Design the link that joins a robot's roll reducer to its wrist; distances are from the wrist centre. The reducer's face is 351 mm behind, with a 144 mm spigot and twelve M6 screws on a 156 mm circle. The wrist fills 88 mm to the drive side and 78 mm to the other, and swings 150° either way with a 125 mm flange 200 mm out. On the drive side a 110 mm hub seats 102 mm out, with twelve M5 screws on 121 mm. On the other, a 78 × 10 mm bearing starts 83 mm out and must float; its cap seats at 94 mm with four M5 on 92 mm. A motor 60 mm square and 132 mm long lies across, 222.5 mm behind, its plate also at 102 mm. Six leads pass inside. A cover closes each prong with six M5 screws, on a rim 118 mm out on the drive side and 108 mm on the other. Tilt at the reducer reaches 820 N m, in grinding dust. One per robot, 150 yearly.

The link is a tube that opens into a fork, with a motor and cables inside, so it is cast in A356 with one core for the neck and one for the fork's gap.

The prongs' inner faces stand 91 and 81 mm out, 3 mm clear of the wrist. Scoops of 66 mm radius above and below let the 125 mm flange fold back with 3.5 mm to spare.

The neck is about 123 mm across with 7 mm walls, and sees 820 N m / 70 cm³ = 12 MPa. The scoops and windows see more and need a load test. At the rear a 170 mm collar holds the spigot's seat and the M6 threads.

The motor enters through a 67 × 66 mm window in the drive-side prong. The leads leave through the other one. The bearing's seat is 13 mm deep for 10 mm of bearing, so it can float.

The part in FreeCAD (millimetres):

```python
"""Forearm."""

import math
import FreeCAD as App
import Part
from FreeCAD import Vector

FOREARM_LENGTH = 612
WRIST_STRAIGHT = -70  # axis 5 swings equally far to both sides of this
RANGE = {1: (-170, 170), 2: (-70, 120), 3: (-75, 60), 4: (-150, 150), 5: (-220, 80), 6: (-360, 360)}
LEAD = 0.8  # lead-in of a milled seat
STOCK = 2.5  # on the machined faces of castings
DRAFT = 1.5
PITCH = {3: 0.5, 4: 0.7, 5: 0.8, 6: 1, 8: 1.25, 10: 1.5, 12: 1.75, 20: 2.5}
DRILL_POINT = 140
WAYS = {"+X": (1, 0, 0), "-X": (-1, 0, 0), "+Y": (0, 1, 0), "-Y": (0, -1, 0), "+Z": (0, 0, 1), "-Z": (0, 0, -1)}


class Holes:
    """Holes that start on the face at level, which looks along way. kind: tap or ream."""

    def __init__(self, kind, size, way, level, spots, depth, through=True):
        self.kind, self.size, self.way, self.level = kind, size, way, level
        self.spots, self.depth, self.through = spots, depth, through


class Seat:
    """A round recess from mouth to floor, open along way. fit: finished to H7, with a lead-in."""

    def __init__(self, d, way, mouth, floor, at=(0, 0), fit=True):
        self.d, self.way, self.mouth, self.floor, self.at, self.fit = d, way, mouth, floor, at, fit


def ring(pcd, count, start=0.0, at=(0, 0)):
    return [polar(pcd / 2, start + 360 * k / count, at) for k in range(count)]


def polar(r, angle, at=(0, 0)):
    return at[0] + r * math.cos(math.radians(angle)), at[1] + r * math.sin(math.radians(angle))


def oblong(u0, u1, v0, v1, r):
    """The four corner discs of a rounded rectangle."""
    return [(u1 - r, v0 + r, r), (u1 - r, v1 - r, r), (u0 + r, v1 - r, r), (u0 + r, v0 + r, r)]


WAVE = {40: (170, 30, 140, 53, 156, 122), 32: (142, 26, 116, 44, 130, 100), 25: (110, 22, 89, 34, 100, 77)}
WAVE_CASE_SPOTS = {size: ring(WAVE[size][4], 12, 15) for size in WAVE}
WAVE_CASE_SCREW = {40: 6, 32: 5, 25: 4}
WAVE_SPIGOT_D = 144
WAVE_SPIGOT = 5
BEARING = (60, 78, 10)  # 6812
WRIST_ZERO_PIN = 6
SIDE_PLANE = App.Placement(Vector(0, 0, 0), App.Rotation(Vector(1, 0, 0), 90))  # rows: along the forearm, height, width
R4_SEAT = 208
R4_FACE = R4_SEAT + WAVE[40][3]
FOREARM_REAR = R4_FACE - FOREARM_LENGTH
FORK_WALL, FORK_GAP, FORK_FLOOR, FORK_RIM = 7, {-1: 91, 1: 81}, {-1: 102, 1: 94}, {-1: 118, 1: 108}
FORK = {-1: [(0, 0, 87), (-206, 0, 68)], 1: [(0, 0, 74), (-182, 0, 57)]}  # the rims
FORK_DRAFT = {-1: 1.1, 1: 3.5}
COLLAR_R, COLLAR_FRONT, COLLAR_BORE = WAVE[40][0] / 2, -329, 104
NECK_ROWS = [(x, -high, high, -far, near, n, 0) for x, high, far, near, n in (
    (-342, 61, 61, 61, 2), (-322, 61.5, 61.5, 61.5, 2), (-284, 71, 69, 76, 2.1), (-244, 74, 72, 95, 2.5), (-190, 74, 84, 99, 2.9), (-130, 68, 88, 98, 3))]
SCOOP_R, SCOOP_REACH, SCOOP_END, SCOOP_NOSE, SWING_R = 66, 230, 12, -142, 83
MOTOR_5_AT = (-222.5, 0)
MOTOR_5_WINDOW = oblong(MOTOR_5_AT[0] - 34, MOTOR_5_AT[0] + 33, -33, 33, 10)
NECK_BUSH_SEAT = Seat(42, "+Y", FORK_FLOOR[1] + STOCK, 74, (-207, 0))
CABLE_WINDOW_D = 37
CABLE_WINDOW = [(*NECK_BUSH_SEAT.at, CABLE_WINDOW_D / 2)]
COVER_INSET = 10.5
FORK_RECESS, FORK_RECESS_FLOOR = {side: oblong(-162, -93, -half, half, 14) for side, half in ((-1, 50), (1, 39))}, 74
FORK_FIXING = [Holes("tap", 8, way, side * FORK_RECESS_FLOOR, [(-112, -26), (-112, 26)], 22) for way, side in (("-Y", -1), ("+Y", 1))]  # hold the casting on the mill, then plugged
BLOCK_SEAT = Seat(30, "+Y", 98, 95, (-173, 0), False)
BLOCK_TAPS = Holes("tap", 4, "+Y", BLOCK_SEAT.floor, [(BLOCK_SEAT.at[0] + u, 0) for u in (-5, 5)], 8, False)
COVER_SCREW_X = (-156, -56)
NECK_SEAT = Seat(WAVE_SPIGOT_D, "-X", FOREARM_REAR, FOREARM_REAR + WAVE_SPIGOT + 1)
ZERO_5_R = 60
FOREARM_ZEROS = [Holes("ream", WRIST_ZERO_PIN, "+Y", COLLAR_R, [(FOREARM_REAR + 11, 0)], 12, False), Holes("ream", WRIST_ZERO_PIN, "+Y", 97, [(ZERO_5_R, 0)], 97 - FORK_GAP[1])]
R4_CASE_TAPS = Holes("tap", WAVE_CASE_SCREW[40], "-X", FOREARM_REAR, WAVE_CASE_SPOTS[40], 14, False)
HUB_D, HUB_FLANGE_D = 110, 134
PLATE_5_PAD = [(-179, -36, 10.5), (-179, 36, 10.5), (-210, 0, 54.5)]
PLATE_5_SPOTS = [(-181, -24), (-181, 24), (-211, 39), (-211, -39)]
BELT_SEATS = [Seat(HUB_FLANGE_D + 1, "-Y", -FORK_RIM[-1], -FORK_FLOOR[-1], fit=False), Seat(HUB_D, "-Y", -FORK_FLOOR[-1], -FORK_GAP[-1])]
HUB_TAPS = Holes("tap", 5, "-Y", -FORK_FLOOR[-1], ring(121, 12), FORK_FLOOR[-1] - FORK_GAP[-1])
PLATE_5_TAPS = Holes("tap", 4, "-Y", -FORK_FLOOR[-1], PLATE_5_SPOTS, 9, False)
TRUNNION_SEATS = [Seat(108, "+Y", FORK_RIM[1], FORK_FLOOR[1], fit=False), Seat(BEARING[1], "+Y", FORK_FLOOR[1], FORK_GAP[1])]  # the support bearing floats, 1 short of its cap
CAP_TAPS = Holes("tap", 5, "+Y", FORK_FLOOR[1], ring(92, 4, 45), FORK_FLOOR[1] - FORK_GAP[1])


def point(axis, level, at=(0, 0)):
    """The point at level along axis; at gives its other two coordinates, in the order X, Y, Z."""
    return Vector(*{"X": (level, *at), "Y": (at[0], level, at[1]), "Z": (*at, level)}[axis])


def tangents(discs, grow=0.0):
    """A band drawn tight round discs (u, v, radius), anticlockwise: for each disc where it runs on, the arc's middle and where it runs off."""
    normals = [math.degrees(math.atan2(b[1] - a[1], b[0] - a[0]) - math.acos((a[2] - b[2]) / math.dist(a[:2], b[:2]))) for a, b in zip(discs, discs[1:] + discs[:1])]
    return [(polar(r + grow, on, (u, v)), polar(r + grow, on + (off - on) % 360 / 2, (u, v)), polar(r + grow, off, (u, v)))
            for (u, v, r), on, off in zip(discs, normals[-1:] + normals[:-1], normals)]


def closed_wire(corners):
    """Joins corners with lines; a corner is one point, or the three points of an arc."""
    edges = []
    for corner, following in zip(corners, corners[1:] + corners[:1]):
        if len(corner) == 3:
            edges.append(Part.Arc(*corner).toShape())
        edges.append(Part.LineSegment(corner[-1], following[0]).toShape())
    return Part.Wire(edges)


def outline(discs, axis, level, grow=0.0):
    if len(discs) == 1:
        u, v, r = discs[0]
        return Part.Wire([Part.makeCircle(r + grow, point(axis, level, (u, v)), point(axis, 1))])
    return closed_wire([tuple(point(axis, level, spot) for spot in arc) for arc in tangents(discs, grow)])


def prism(discs, axis, start, end, draft=0.0, grow=0.0):
    """Extrudes the outline round discs from start to end; it narrows by draft on the way."""
    first = outline(discs, axis, start, grow)
    if draft:
        last = outline(discs, axis, end, grow - abs(end - start) * math.tan(math.radians(draft)))
        return Part.makeLoft([first, last], True, True)
    return Part.Face(first).extrude(point(axis, end - start))


def turned(profile, axis="Z", at=(0, 0)):
    """Revolves the polygon of (radius, level) about axis; a third number rounds that corner."""
    points = [point(axis, corner[1], (at[0] + corner[0], at[1])) for corner in profile]
    corners = []
    for k, corner in enumerate(profile):
        p = points[k]
        if len(corner) == 3:
            r = corner[2]
            a = (points[k - 1] - p).normalize()
            b = (points[(k + 1) % len(points)] - p).normalize()
            half = a.getAngle(b) / 2
            run = r / math.tan(half)
            middle = p + (a + b).normalize() * (r / math.sin(half) - r)
            corners.append((p + a * run, middle, p + b * run))
        else:
            corners.append((p,))
    return Part.Face(closed_wire(corners)).revolve(point(axis, 0, at), point(axis, 1), 360)


def spindle(profile, axis="Z", at=(0, 0)):
    """Revolves a line of (radius, level), solid to the axis."""
    return turned([(0, profile[0][1]), *profile, (0, profile[-1][1])], axis, at)


def bore(shape, *seats):
    for seat in seats:
        r, out = seat.d / 2, math.copysign(LEAD, seat.mouth - seat.floor)
        mouth = [(r + LEAD, seat.mouth), (r, seat.mouth - out)] if seat.fit else [(r, seat.mouth)]
        shape = shape.cut(spindle([*mouth, (r, seat.floor)], seat.way[1], seat.at))
    return shape


def drill_sizes(holes):
    """The drill's diameter and how deep its full diameter goes."""
    if holes.kind == "tap":
        pitch = PITCH[holes.size]
        return round(holes.size - pitch + 0.01, 1), holes.depth + (0 if holes.through else 2 * pitch)
    return round(holes.size - 0.2, 1), holes.depth + (0 if holes.through else 1)


def drill(shape, *patterns):
    for holes in patterns:
        d, deep = drill_sizes(holes)
        r = holes.size / 2
        line = [(0, 0), (r, 0), (r, -holes.depth)]
        if holes.through:
            line.append((0, -holes.depth))
        else:
            line += [(d / 2, -holes.depth), (d / 2, -deep), (0, -deep - d / 2 / math.tan(math.radians(DRILL_POINT / 2)))]
        tool = turned(line)
        turn = App.Rotation(Vector(0, 0, 1), Vector(*WAYS[holes.way]))
        places = [App.Placement(point(holes.way[1], holes.level, spot), turn) for spot in holes.spots]
        shape = shape.cut([tool.transformed(place.toMatrix()) for place in places])
    return shape


def blend(a, b, r):
    """Joins two solids and rounds the seam between them."""
    joined = a.fuse(b).removeSplitter()
    old = Part.makeCompound(a.Edges + b.Edges)
    seam = []
    for edge in joined.Edges:
        middle = edge.valueAt((edge.FirstParameter + edge.LastParameter) / 2)
        if Part.Vertex(middle).distToShape(old)[0] > 1e-3:
            seam.append(edge)
    return joined.makeFillet(r, seam)


def trim(shape, base, normal):
    """Takes away all that lies beyond the plane through base, on the side of its normal."""
    box = Part.makeBox(1200, 1200, 600, Vector(-600, -600, 0))
    return shape.cut(box.transformed(App.Placement(base, App.Rotation(Vector(0, 0, 1), normal)).toMatrix()))


def face_off(shape, way, level, discs=None):
    """Mills the stock off down to level: all of it, or what lies within discs."""
    if discs:
        return shape.cut(prism(discs, way[1], level, level + int(way[0] + "1") * 2 * STOCK))
    return trim(shape, point(way[1], level), Vector(*WAYS[way]))


def spline(points, first, last):
    """The cubic spline through points at parameters 0, 1, 2 and so on; first and last are its derivatives at the ends."""
    n = len(points) - 1
    start, end = points[0] + first * (1 / 3), points[-1] - last * (1 / 3)
    steps = [(0, start)]
    for k in range(1, n):
        before, after = 3 if k == 1 else 2, 3 if k == n - 1 else 2
        g, q = steps[-1]
        w = 12 - before - after - before * g
        steps.append((after / w, (points[k] * 12 - q * before) * (1 / w)))
    poles = [points[-1], end]  # from the last to the first
    for g, q in reversed(steps[1:]):
        poles.append(q - poles[-1] * g)
    poles += [start, points[0]]
    curve = Part.BSplineCurve()
    curve.buildFromPolesMultsKnots(poles[::-1], [4] + [1] * (n - 1) + [4], [float(k) for k in range(n + 1)], False, 3)
    return curve.toShape()


def cross_section(x, y0, y1, z0, z1, n, mid, slope):
    """The outline across X at x, widest at height mid. n: 2 an ellipse, 6 nearly square. Both halves lean in by slope."""
    y, half, edges = (y0 + y1) / 2, (y1 - y0) / 2, []
    for high in (z1 - mid, z0 - mid):
        lean = min(slope * abs(high), 0.6 * half)
        turns = [k * math.pi / 400 for k in range(401)]
        rise = [abs(math.sin(t)) ** (2 / n) if 0 < k < 400 else 0 for k, t in enumerate(turns)]
        fine = [Vector(x, y + (half - lean * r) * math.copysign(abs(math.cos(t)) ** (2 / n), math.cos(t)), mid + high * r) for t, r in zip(turns, rise)]
        run = [0]
        for a, b in zip(fine, fine[1:]):
            run.append(run[-1] + (b - a).Length)
        points, i = [fine[0]], 0
        for k in range(1, 12):
            s = run[-1] * k / 12
            while run[i + 1] <= s:
                i += 1
            points.append(fine[i] + (fine[i + 1] - fine[i]) * ((s - run[i]) / (run[i + 1] - run[i])))
        points.append(fine[-1])
        first, last = (Vector(0, -lean, way * high).normalize() * (run[-1] / 12) for way in (1, -1))
        edges.append(spline(points, first, last))
    return Part.Wire(edges)


def even(rows):
    """Rows at even steps, on curves that pass through the given ones and never overshoot them."""
    gaps = [math.hypot(b[0] - a[0], max(abs(v - u) for u, v in zip(a[1:5], b[1:5]))) for a, b in zip(rows, rows[1:])]
    rates = [[(v - u) / h for u, v in zip(a, b)] for a, b, h in zip(rows, rows[1:], gaps)]
    slopes = [rates[0], *([2 * p * q / (p + q) if p * q > 0 else 0 for p, q in zip(a, b)] for a, b in zip(rates, rates[1:])), rates[-1]]
    out, count = [], min(max(round(sum(gaps) / 15), 20), 60)
    for i in range(count):
        s, k = i * sum(gaps) / (count - 1), 0
        while k < len(gaps) - 1 and s > gaps[k]:
            s, k = s - gaps[k], k + 1
        t, h = s / gaps[k], gaps[k]
        out.append([(1 + 2 * t) * (1 - t) ** 2 * a + t * (1 - t) ** 2 * h * p + t * t * (3 - 2 * t) * b + t * t * (t - 1) * h * q
                    for a, b, p, q in zip(rows[k], rows[k + 1], slopes[k], slopes[k + 1])])
    return out


def body(rows, at, wall=0.0):
    """A smooth solid through rows (x, y0, y1, z0, z1, n, mid), or the room inside its wall."""
    if wall:
        inside = []
        for k, r in enumerate(rows):
            a, b = rows[max(k - 1, 0)], rows[min(k + 1, len(rows) - 1)]
            sides = [r[i] + wall * math.hypot(1, (b[i] - a[i]) / (b[0] - a[0])) * (1 if i % 2 else -1) for i in range(1, 5)]
            inside.append((r[0], *sides, *r[5:]))
        rows = inside
    rows = even(rows)
    near = [(rows[max(k - 1, 0)], rows[min(k + 1, len(rows) - 1)]) for k in range(len(rows))]
    steep = [min(math.hypot(1, max(abs(b[1] - a[1]), abs(b[2] - a[2])) / (b[0] - a[0])), 4) for a, b in near]
    wires = [cross_section(*r, math.tan(math.radians(DRAFT)) * s).transformed(at.toMatrix()) for r, s in zip(rows, steep)]
    return Part.makeLoft(wires, True, False, False, 8)


def cover_spots(side):
    """Where a side cover's screws stand: two on the nose, and two rows along the flanks."""
    (_, _, nose), (tail_x, _, tail) = FORK[side]
    flank = [(x, nose - COVER_INSET + (nose - tail) * x / -tail_x) for x in COVER_SCREW_X]
    return [(x, up * z) for x, z in (*flank, polar(nose - COVER_INSET, 45)) for up in (1, -1)]


def cover_taps(side):
    return Holes("tap", 5, "+Y" if side > 0 else "-Y", side * FORK_RIM[side], cover_spots(side), 12, False)


def forearm_outside():
    prongs = [prism(discs, "Y", 0, side * (FORK_RIM[side] + STOCK), FORK_DRAFT[side], FORK_RIM[side] * math.tan(math.radians(FORK_DRAFT[side])))
              for side, discs in FORK.items()]
    fork = prongs[0].fuse(prongs[1]).removeSplitter()
    outside = blend(fork, body(NECK_ROWS, SIDE_PLANE), 6)
    collar = spindle([(COLLAR_R, FOREARM_REAR - STOCK), (COLLAR_R, COLLAR_FRONT, 3), (66, COLLAR_FRONT + 1, 3), (58, COLLAR_FRONT + 9)], "X")
    outside = outside.fuse(collar)
    for side in FORK:
        outside = outside.cut(fork_pocket(side))
    return outside


def cover_bosses(side, r, root, tip):
    bosses = []
    for u, v in cover_spots(side):
        outward = (u * 1.1, v * 1.1) if u > 0 else (u, v * 1.1)
        bosses.append(prism([(u, v, r), (*outward, r)], "Y", root, tip, 2))
    return bosses


def fork_pocket(side):
    rim, floor, deepest = side * (FORK_RIM[side] + STOCK), side * (FORK_FLOOR[side] + STOCK), side * FORK_RECESS_FLOOR
    pocket = prism(FORK[side], "Y", rim, floor, 2, -FORK_WALL)
    for boss in cover_bosses(side, 7.5, side * FORK_FLOOR[side], rim):
        pocket = pocket.cut(boss)
    pocket = pocket.makeFillet(2, [e for e in pocket.Edges if abs(e.CenterOfMass.y - floor) < 1e-3])
    pocket = pocket.fuse(prism(FORK_RECESS[side], "Y", floor, deepest, 4))
    return pocket.makeFillet(4, [e for e in pocket.Edges if abs(e.CenterOfMass.y - deepest) < 1e-3])


def fork_gap(grow=0.0):
    """What the wrist and the flange sweep from one limit of axis 5 to the other, in pieces."""
    r = SCOOP_R + grow
    swept = spindle([(r, 0), (r, SCOOP_REACH + grow, SCOOP_END + grow)])
    gap = [prism([(140 - SWING_R, 0, 140)], "Y", -FORK_GAP[-1], FORK_GAP[1]),
           prism(oblong(SCOOP_NOSE - grow, 60, -r + 1, r - 1, 30), "Z", -110, 110)]
    for limit in RANGE[5]:
        gap.append(swept.rotated(Vector(0, 0, 0), Vector(0, 1, 0), 90 + limit - WRIST_STRAIGHT))
    return gap


def forearm_core():
    """The neck and the bay of motor 5, open to the rear and to both prongs."""
    core = body(NECK_ROWS, SIDE_PLANE, FORK_WALL)
    core = trim(core, Vector(COLLAR_FRONT + 6, 0, 0), Vector(-1, 0, 0))
    core = trim(core, Vector(-160, 0, 0), Vector(*polar(1, 4), 0))  # the fork's crotch thickens toward its riser
    for side, rear, inner in ((1, -187, 64), (-1, -172, 64), (-1, -187, 86)):  # metal behind the recesses and under the screws
        core = core.cut(prism(oblong(rear, -100, -80, 80, 5), "Y", side * inner, side * FORK_RIM[side]))
    core = core.cut(prism([(*NECK_BUSH_SEAT.at, NECK_BUSH_SEAT.d / 2 + FORK_WALL)], "Y", NECK_BUSH_SEAT.floor - 5, FORK_RIM[1], -10))
    for piece in fork_gap(6):
        core = core.cut(piece)
    core = core.fuse(spindle([(COLLAR_BORE / 2, FOREARM_REAR - STOCK), (COLLAR_BORE / 2, COLLAR_FRONT + 10)], "X"))
    core = core.fuse(prism(MOTOR_5_WINDOW, "Y", -56, -FORK_FLOOR[-1] - STOCK - 1))
    core = core.fuse(prism(CABLE_WINDOW, "Y", 50, FORK_RIM[1]))
    return core.removeSplitter()


forearm = forearm_outside().cut(forearm_core())
for piece in fork_gap():
    forearm = forearm.cut(piece)
forearm = face_off(forearm, "-X", FOREARM_REAR)
forearm = face_off(forearm, "-Y", -FORK_RIM[-1])
forearm = face_off(forearm, "+Y", FORK_RIM[1])
forearm = face_off(forearm, "-Y", -FORK_FLOOR[-1], PLATE_5_PAD)
forearm = bore(forearm, NECK_SEAT, NECK_BUSH_SEAT, *BELT_SEATS, *TRUNNION_SEATS, BLOCK_SEAT)
forearm = drill(forearm, R4_CASE_TAPS, HUB_TAPS, PLATE_5_TAPS, CAP_TAPS, cover_taps(-1), cover_taps(1), BLOCK_TAPS, *FORK_FIXING, *FOREARM_ZEROS)

result = forearm.removeSplitter()
Part.show(result)
```
